Please design the stiffener that runs up the hinge side of a cabinet door. The door is a folded steel tray, 2185.5 mm high and 18 mm deep, with a 1.5 mm skin. Measure from its outer hinge-side edge.

Three hinge plates, 4 mm thick, reach from the tray's flange to 24 mm in; they sit 74.5, 1040.5 and 2084.5 mm above the door's foot, and are to be joined to your part. The space outside 24 mm belongs to the hinges. Top and bottom cross rails end at 54 mm, and the air grilles begin at 56 mm. When the door shuts, the edge of the post, 2 mm thick, meets its back 26 to 28 mm in. Near the top a lug, 18 mm wide, is to be fixed to the back, centred at 41 mm.

The door weighs about 20 kg, and someone may push its free edge with 100 N. Indoor use; 1,000 a year.

About a metre lies between hinges, so the stile needs depth and not just width. I fold 2.5 mm S235 into an angle. Its face is 30 mm wide, flush with the door's back from 24 to 54 mm in; its leg runs 16.5 mm forward to the skin and is welded there. Across the door the angle has I = 2,200 mm⁴, where a flat 30 mm strip would have 39.

The face meets the hinge plates at its outer edge and the cross rails at its inner one. It gives the post's edge a flat stop and the lug a surface to be welded to.

It is 2177.5 mm long, 4 mm short of the door at either end, which clears the tray's top and bottom flanges. It has no holes: laser, one fold, weld, then powder coat with the door.

The part in FreeCAD (millimetres):

```python
"""Hinge stile. x = 0 is the door's back, and the skin lies toward -x. y = 0 is 54 mm in from
the door's hinge-side edge, and y runs out toward that edge. z = 0 is the door's mid-height."""

import FreeCAD as App
import Part
from FreeCAD import Vector

HEIGHT = 2286
THIN = 1.5
SKIN = 2
HEAVY = 2.5
DECK = 97
TAB_UP = 3
TOP = HEIGHT - TAB_UP  # underside of the roof
DOOR_X = (2, 20)
DOOR_Z = (DECK + 2.5, TOP + SKIN)
DOOR_H = DOOR_Z[1] - DOOR_Z[0]
STILE_W = 30
STILE_L, STILE_LEG = DOOR_H - 8, DOOR_X[1] - DOOR_X[0] - THIN


def edge_near(shape, point):
    return min(shape.Edges, key=lambda e: e.CenterOfMass.distanceToPoint(point))


points = [
    (-STILE_LEG, 0),
    (0, 0),
    (0, STILE_W),
    (-HEAVY, STILE_W),
    (-HEAVY, HEAVY),
    (-STILE_LEG, HEAVY),
]
profile = Part.makePolygon([Vector(x, y, -STILE_L / 2) for x, y in points + points[:1]])
result = Part.Face(profile).extrude(Vector(0, 0, STILE_L))
result = result.makeFillet(HEAVY, [edge_near(result, Vector(-HEAVY, HEAVY, 0))])
result = result.makeFillet(2 * HEAVY, [edge_near(result, Vector(0, 0, 0))])

Part.show(result)
```
